Hair and thread must be kept out of the open sides of a caster wheel by a fixed cover on each side, so 400,000 are needed a year. The datum is the end face of the axle sleeve, a tube of 14 mm outside and 11 mm inside with a 0.3 mm chamfer on its outer edge only, against which a fork leg clamps the cover with 5 kN from an M8 bolt; before clamping, the leg stands 0.75 mm outward. Inward of the datum, the turning wheel has its hub end, 20 mm across, at 0 to 0.7 mm, the face of its rim at 3.25 mm, and ribs at 6.75 mm; the recess in the rim is 60 mm wide. The cover is in plain view, above floors that are mopped.

The leg leaves 0.75 mm, so 0.5 mm strip fits and still lets the wheel slide in. A drawn collar, 10.6 mm across and 2 mm deep, plugs into the sleeve and centres the cover while the bolt is threaded through its 8.4 mm hole.

Round the collar a flat seat, 23 mm across, takes the clamp and spans the hub's end. The collar's bend is restruck to a radius of 0.15 mm, so the flat starts 10.9 mm across and, with the cover centred, clears even a square edge on the sleeve's 11 mm bore by 0.05 mm. A 10.7 mm collar with a 0.25 mm bend would overlap that edge by 0.02 mm, and the seat would not lie flat.

Off centre, the collar can touch the bore, and the edge must then be broken by at least the bend's radius. The sleeve's designer is asked for a break of 0.2 ± 0.05 mm, cut with a chamfering tool against a stop, as ordinary deburring varies by more. Between this break and the sleeve's outer chamfer there is 39 mm² of contact, so 5 kN gives 128 MPa, and 135 MPa at the widest break, below the 140 MPa at which DC01 may start to yield. That limit is reached at a break of 0.29 mm, so a 0.25 mm bend would leave that tool only 0.04 mm to work in.

Beyond the seat the cover domes inward at a 28 mm radius to a 55 mm rim. That edge sits inside the recess, with 2.5 mm of gap round it and, with the wheel centred, 1.6 mm to the ribs. Fourteen shallow flutes are embossed in the dome.

DC01 draws well at this thickness. Nickel and chrome give a bright face that stands up to damp.

The model, in CadQuery:

```python
"""Thread guard. Origin: the middle of the face that the leg bears on."""

from math import cos, radians, sin, tan
import cadquery as cq

GUARD_D, GUARD_SEAT_D, DOME_R = 55, 23, 28
GUARD_T = 0.5
PILOT_H, PILOT_R, PILOT_PLAY = 2, 0.15, 0.4  # the drawn collar that centres a guard in the sleeve; its bend clears the bore's edge
FLUTES, FLUTE_PHASE, FLUTE_FROM, FLUTE_TO, FLUTE_W, FLUTE_SLOPE = 14, 11, 13, 26.5, 5, 24
AXLE_HOLE = 8.4  # ISO 273 fine clearance for M8
SLEEVE_D = 14
SLEEVE_WALL = 1.5  # the bore's edge is to be broken by 0.2, to clear the collar's bend off centre too
SLEEVE_BORE = SLEEVE_D - 2 * SLEEVE_WALL
PILOT_D = SLEEVE_BORE - PILOT_PLAY


def round_form(under, depth):
    """The solid below a round pressing's top face (under = 0) or its underside (under = thickness)."""
    inner_r = PILOT_R + under
    outer_r = PILOT_R + GUARD_T - under
    dome_r = DOME_R - under
    return (
        cq.Workplane("XZ")
        .moveTo(0, -PILOT_H - under)
        .hLine(PILOT_D / 2 - GUARD_T - PILOT_R)
        .tangentArcPoint((inner_r, inner_r))
        .vLine(PILOT_H - GUARD_T - 2 * PILOT_R)
        .tangentArcPoint((outer_r, outer_r))
        .hLine((GUARD_SEAT_D - PILOT_D) / 2 - PILOT_R)
        .tangentArcPoint((dome_r * sin(radians(45)), dome_r * (cos(radians(45)) - 1)))
        .vLineTo(-PILOT_H - depth)
        .hLineTo(0)
        .close()
        .revolve(360, (0, 0, 0), (0, 1, 0))
    )


def v_cutter(start, end, width, slope, under=0):
    """A straight V from start to end. In a convex face it leaves a groove that is pointed at both ends."""
    root = -under / cos(radians(slope))
    flank = root + width / 2 * tan(radians(slope))
    along = end - start
    return (
        cq.Workplane(cq.Plane(origin=(start + end) * 0.5, xDir=(0, 1, 0), normal=along))
        .polyline([(0, root), (width / 2, flank), (0, flank + 0.5), (-width / 2, flank)])
        .close()
        .extrude(along.Length / 2 + 0.3, both=True)
    )


def guard_form(under):
    """The fluted dome below the guard's outside (under = 0) or its inside (under = thickness)."""
    start, end = (
        cq.Vector(r, 0, (DOME_R**2 - (r - GUARD_SEAT_D / 2) ** 2) ** 0.5 - DOME_R) for r in (FLUTE_FROM, FLUTE_TO)
    )
    flute = v_cutter(start, end, FLUTE_W, FLUTE_SLOPE, under)
    form = round_form(under, 15)
    for i in range(FLUTES):
        form = form.cut(flute.rotate((0, 0, 0), (0, 0, 1), FLUTE_PHASE + i * 360 / FLUTES))
    return form


blank = cq.Workplane("XY").circle(GUARD_D / 2).circle(AXLE_HOLE / 2).extrude(10, both=True)
guard = guard_form(0).cut(guard_form(GUARD_T)).intersect(blank)

result = guard
```
